- Roof of a mower's cutting chamber, and the floor on which engine and generator stand.
- Datum: the crankshaft's axis, y forward. The blade below cuts 550 mm.
- Skirt: 285 mm outside radius, welded underneath; its sides run rearward and draw in by 6 degrees.
- The plate's top rides from 93 to 224 mm above the ground, between frame members 588 mm apart.
- Engine bed: M8 at x ±134, y -312, -140 and 102.
- Belt drive above the plate: 100 mm pulley on the axis, 60 mm pulley 285 mm behind. The belt is changed from below. A cover closes the way in, with M6 screws from below at x ±74, y -308, -128 and 52.
- Lift hangers weld on at x ±230 to 235, y -329 to -275 and 65 to 119.
- Grass must leave at the rear, under a floor 158 mm above the ground that begins 387 mm behind the axis.
- 300 a year.

The plate follows the skirt, so it is a horseshoe: an arc of 289 mm radius with tails that draw in. It stands 4 mm outside the skirt, which gives the weld a ledge, and keeps 5 mm from the frame on each side. I use 2.5 mm S355, laser-cut; the bolted bed and the skirt stiffen it.

One long opening, 386 x 124 mm, takes in both pulleys. The belt then passes over the 100 mm pulley from below with the engine in place. Six clinch nuts round it take the cover's screws, as the belt side can't be reached with a spanner.

At the rear the sheet folds down by 55 degrees from y -340 and drops 58 mm. This chute, 511 mm wide, aims the clippings down and under the floor behind, even with the deck fully raised. It is part of the same sheet, so it costs one bend and no seam.

The model, in OpenSCAD:

```openscad
// Deck plate, about the crankshaft's axis, its top at z = 0. The constants count y from a point 190 mm behind that axis.

$fn = 96;
eps = 0.01;

SIDES = [1, -1];  // right, left
CLEAR_8 = 9;  // clearance hole, M8
CLINCH_HOLE_6 = 8.7;  // self-clinching nut, M6
ENGINE_Y = 190;
DECK_T = 2.5;
// the deck's rear is folded down, and throws the grass under the floor behind
CHUTE_Y = -150;
CHUTE_DROP = 58;
CHUTE_ANGLE = 55;
CHUTE_R = 4;
CHUTE_END = CHUTE_Y - CHUTE_DROP / tan(CHUTE_ANGLE);
SKIRT_R = 285;
SKIRT_TOE = 6;
BED_W = 230;
BED_BOLTS = [for (s = SIDES, y = [-122, 50, 292]) [s * (BED_W / 2 + 19), y]];
HATCH = [386, 124];
HATCH_Y = 62;
COVER_BOLTS = [for (s = SIDES, y = [-180, 0, 180]) [s * 74, HATCH_Y + y]];

function arc(centre, r, from, to, steps) =
    [for (k = [0:steps]) let (a = from + (to - from) * k / steps) centre + r * [cos(a), sin(a)]];

// The length of a tail that ends at y.
function tail_to(y, r = SKIRT_R) = (ENGINE_Y - y - r * sin(SKIRT_TOE)) / cos(SKIRT_TOE);

rim = SKIRT_R + 4;
flat_end = CHUTE_Y + 8;
half = rim * cos(SKIRT_TOE) - tail_to(flat_end, rim) * sin(SKIRT_TOE);

// The deck's line about the crankshaft: an arc with two tails that draw in toward the rear.
module horseshoe(r, tail) {
    x = r * cos(SKIRT_TOE) - tail * sin(SKIRT_TOE);
    y = -r * sin(SKIRT_TOE) - tail * cos(SKIRT_TOE);
    polygon(concat(
        [[x, y]],
        arc([0, 0], r, -SKIRT_TOE, 180 + SKIRT_TOE, 192 + 192),
        [[-x, y]]
    ));
}

// A slot that runs along y.
module slot(length, width) {
    hull()
        for (s = SIDES)
            translate([0, s * (length - width) / 2])
                circle(d = width, $fn = 192);
}

// The section of the folded rear, in y and z.
module chute_section() {
    outer_r = CHUTE_R + DECK_T;
    centre = [CHUTE_Y - ENGINE_Y + outer_r * tan(CHUTE_ANGLE / 2), -outer_r];
    tip = [CHUTE_END - ENGINE_Y, -CHUTE_DROP];
    start = flat_end - ENGINE_Y + eps;
    polygon(concat(
        [[start, 0]],
        arc(centre, outer_r, 90, 90 + CHUTE_ANGLE, 24),
        [tip, tip + DECK_T * [sin(CHUTE_ANGLE), -cos(CHUTE_ANGLE)]],
        arc(centre, CHUTE_R, 90 + CHUTE_ANGLE, 90, 24),
        [[start, -DECK_T]]
    ));
}

module plate() {
    translate([0, 0, -DECK_T])
        linear_extrude(DECK_T)
            difference() {
                horseshoe(rim, tail_to(flat_end, rim));
                translate([0, -ENGINE_Y]) {
                    translate([0, HATCH_Y])
                        slot(HATCH[0], HATCH[1]);
                    for (p = BED_BOLTS)
                        translate(p)
                            circle(d = CLEAR_8);
                    for (p = COVER_BOLTS)
                        translate(p)
                            circle(d = CLINCH_HOLE_6);
                }
            }

    rotate([90, 0, 90])
        linear_extrude(2 * half, center = true)
            chute_section();
}

plate();
```
